Two places in a microscope's light path need a round glass held on the end of an iris diaphragm. Under the condenser it is a polarizer, which the user turns and then locks. Over the lamp's iris it is a window lens, which stays put. One design should serve both.

Measured from the end face of the iris's spigot:
- Spigot 40 mm in diameter, with a flange 46 mm across 6 mm back from the end.
- A groove round the spigot, 38 mm in diameter and 3.2 mm wide, with its middle 3 mm from the end.
- Polarizer 25 mm in diameter, 2 mm thick. Window lens 25 mm in diameter, 1.7 mm thick at the edge.
- At least 22 mm must stay clear for light.
- The cell must not drop off when it is unlocked.
- Stray reflections are unwelcome.
- Annual need: 4,000, two per microscope.

A cell that slips over the spigot and turns on it suits both uses. It is turned from 6061 aluminium, with all bores on one axis, and anodised black against reflections.

The 40.1 mm bore turns freely on the 40 mm spigot. It is 6.1 mm deep, so the cell's rim meets the iris's flange before its floor touches the spigot's end.

One radial M3 thread stands 3 mm from the rim, opposite the middle of the groove. A screw there locks the cell when tight. When eased by half a turn, its tip still stands in the groove, so the polarizer can turn but can't fall. The groove is only 1 mm deep, though: after two turns the tip is out, and the cell can drop. So the part as drawn misses that need. It must get a second M3 thread, opposite the first, for a 4 mm long set screw that is fixed with thread lock half a turn short of the groove's floor. That one stays 0.75 mm deep in the groove however far the user eases the other, and still lets the cell turn. The outside diameter of 48 mm leaves a wall of 3.95 mm, or nearly eight pitches of thread.

At the far end the glass lies in a 25.1 mm seat, 2.5 mm deep, on a ledge that leaves 23 mm clear. The polarizer ends 0.5 mm below the rim. Both glasses are cemented in: under the condenser the seat faces down, and the ledge can't hold the polarizer.

The model, in CadQuery:

```python
"""Filter cell.

The origin lies in the rim that meets the iris's flange, 6 mm back from the spigot's end; +z points away from the iris.
"""

import cadquery as cq

IRIS_SPIGOT = 40
CELL_D = 48
CELL_L = 10

# Carries the polarizer under the condenser, and the window lens over the field iris
cell = (
    cq.Workplane("XY")
    .circle(CELL_D / 2)
    .extrude(CELL_L)
    .edges()
    .chamfer(0.5)
    .faces(">Z")
    .workplane()
    .cboreHole(23, 25.1, CELL_L - 7.5)
    .faces("<Z")
    .workplane()
    .hole(IRIS_SPIGOT + 0.1, 6.1)
)

# M3 cell screw, through the wall toward the z axis
cell_screw = cq.Workplane("XZ", origin=(0, CELL_D / 2, 3)).circle(3 / 2).extrude(5)

result = cell.cut(cell_screw)
```
